The inner leg frame of an ironing board hinges on its top run, a 19 mm steel tube powder coated to about 19.15 mm, which lies along the underside of a plywood top. We need the bracket that holds it there, two per board, 200,000 a year.

Take the tube's axis as datum: it sits 9.7 mm below the wood and must turn freely through about 60° without rattling. A 4 mm pin stands out of the tube at mid-width. The two brackets sit either side of it, their near faces 2.3 mm from its centre, and so hold the top sideways. The tube runs straight for 37 mm either side of the pin's centre, then bends down into the legs.

With the board loaded at its lowest height, the tube pushes along the top, square to its own axis, with about 115 N per bracket. A load over the nose-side feet pulls away from the wood with up to 22 N per bracket. M4 bolts with 8 mm heads are the standard fixing. The air is damp.

A bridge of 1.5 mm steel strip, stamped in a progressive die and zinc plated against damp, does this in one piece. The opening is 19.4 mm wide and high, so the coated tube has about 0.25 mm of play and its axis sits at the 9.7 mm asked for. The crown is rounded inside to 9 mm, so that it follows the tube.

It is 34 mm long along the tube, which spreads the 115 N push, and its flat end face is what the pin runs against.

Two feet take one M4 bolt each, in 4.5 mm holes 20 mm either side of the tube's axis. That leaves nearly 5 mm between bolt head and bridge wall, and keeps the holes more than two thicknesses from the bends, where they would pull out of round. The bolts sit 8 mm off the middle of the strip's length. The feet have 2 mm corner radii.

The model, in OpenSCAD:

```openscad
// Saddle, drawn upside down: its feet lie on z = 0, the wood's face, and the
// tube's axis runs along y at z = 9.7. The pin is beyond the -y end.

$fn = 96;

BOLT_HOLE = 4.5;
STRAP_FOOT = 7;    // metal beyond a screw
STRAP_CORNER = 2;
STRAP_BEND = 0.7;  // inside radius at the feet, in thicknesses

width = 19.4;
height = 19.4;
t = 1.5;
length = 34;
crown = 9;
screws = [[-20, 8], [20, 8]];

end = screws[len(screws) - 1][0] + STRAP_FOOT;
eps = 0.01;

// A round-shouldered hump that flares into a wide floor
module hump(width, top, floor, reach, crown, bend) {
    offset(r = -bend) offset(delta = bend) {
        translate([-reach, floor - 2 * t]) square([2 * reach, 2 * t]);
        hull() {
            translate([-width / 2, floor - t]) square([width, t]);
            for (side = [-1, 1])
                translate([side * (width / 2 - crown), top - crown]) circle(r = crown);
        }
    }
}

module profile() {
    difference() {
        hump(width + 2 * t, height + t, t, end + 1, crown + t, STRAP_BEND * t);
        hump(width, height, 0, end + 2, crown, (STRAP_BEND + 1) * t);
    }
}

module plan() {
    difference() {
        offset(r = STRAP_CORNER) offset(delta = -STRAP_CORNER)
            square([2 * end, length], center = true);
        for (screw = screws)
            translate(screw) circle(d = BOLT_HOLE);
    }
}

module bridge() {
    intersection() {
        rotate([90, 0, 0])
            linear_extrude(length + 2 * eps, center = true) profile();
        translate([0, 0, -eps])
            linear_extrude(height + t + 2 * eps) plan();
    }
}

bridge();
```
